- Hand lever that opens the spring clamp on one core of a 230 V, 16 A plug. Sizes are in mm from its pivot.
- Bearings: two slots 2.4 high, 6.8 across overall, open forwards. The room is 4.2 wide, up to 2.35 outward and, from 3.8 behind, 2.25 inward. A finger 2.3 ahead, from 0.5 outward, keeps the lever in.
- The spring's flat, 2.3 inward, must be pressed 2.7 further in. It then slopes at least 10°, falling rearwards.
- At 70° of swing, a stop meets the lever 1.8 to 3.2 out, on a line 2.2 from the pivot.
- Shut, two clip pips 12 behind hold down anything up to 0.5 outward. The clip ends 13 behind.
- It stays open unaided. The plug's cover, passing about 7 outward, must not go on then.
- Up to 40 N by finger. Surroundings reach 90 °C; 850 °C glow wire.
- 900,000 a year, in three pole colours.

The lever must press a spring down, stay there by itself and block the cover.

- **Cam:** its 1.1 mm nose sits 4.05 mm from the pivot and reaches 5.15 mm, so it presses the spring down about 2.8 mm. At 70° the nose is 4° short of straight below the pivot, but the spring slopes at least 10°. Its push therefore holds the lever open.
- **Handle:** 17 mm long, it stands 4 mm clear of the clip for a fingertip. Swung out, it reaches 16 mm from the pivot, far across the cover's path.
- **Section:** the handle drops to 0.5 mm above the pivot to pass under the pips, leaving 2.7 mm. There 40 N gives 40 × 7 / (3.9 × 2.7² / 6) = 59 MPa, which suits glass-filled PBT. PBT also takes up little water, so the 2.2 mm trunnions stay free in their slots.
- **Mould:** parted down the middle, it forms both trunnions without slides. One shape serves all three colours.

The model, in CadQuery:

```python
"""Opener for any of the three poles. Swung out, its cam presses the spring down and rests past centre, and its handle bars the plug's cover from going on."""

import cadquery as cq

HUB_R = 2.2
LEVER_L = 17
LEVER_W = 3.9
CAM_X, CAM_R, TRUNNION_R, TRUNNION_SPAN = 3.9, 1.1, 1.1, 6.5


def outline(*corners):
    """A polygon; a third number rounds that corner."""
    points = [corner[:2] for corner in corners]
    sketch = cq.Sketch().polygon(points + points[:1])
    for x, y, *radius in corners:
        if radius:
            sketch.reset().vertices(cq.selectors.NearestToPointSelector((x, y, 0))).fillet(*radius)
    return sketch.reset()


lever = outline((0, HUB_R), (-4, HUB_R, 5), (-10, 0.5, 5), (-LEVER_L, 0.5, 0.6), (-LEVER_L, -1.2, 0.6),
                (3 - LEVER_L, -HUB_R, 2), (0, -HUB_R))

opener = (
    cq.Workplane("XY", origin=(0, 0, -LEVER_W / 2))
    .placeSketch(lever)
    .extrude(LEVER_W)
    .moveTo(0, 0)
    .circle(HUB_R)
    .extrude(LEVER_W)
    .moveTo(CAM_X / 2, CAM_R - HUB_R)
    .slot2D(CAM_X + 2 * CAM_R, 2 * CAM_R)
    .extrude(LEVER_W)
    .union(cq.Workplane("XY").cylinder(TRUNNION_SPAN, TRUNNION_R))
)

result = opener
```
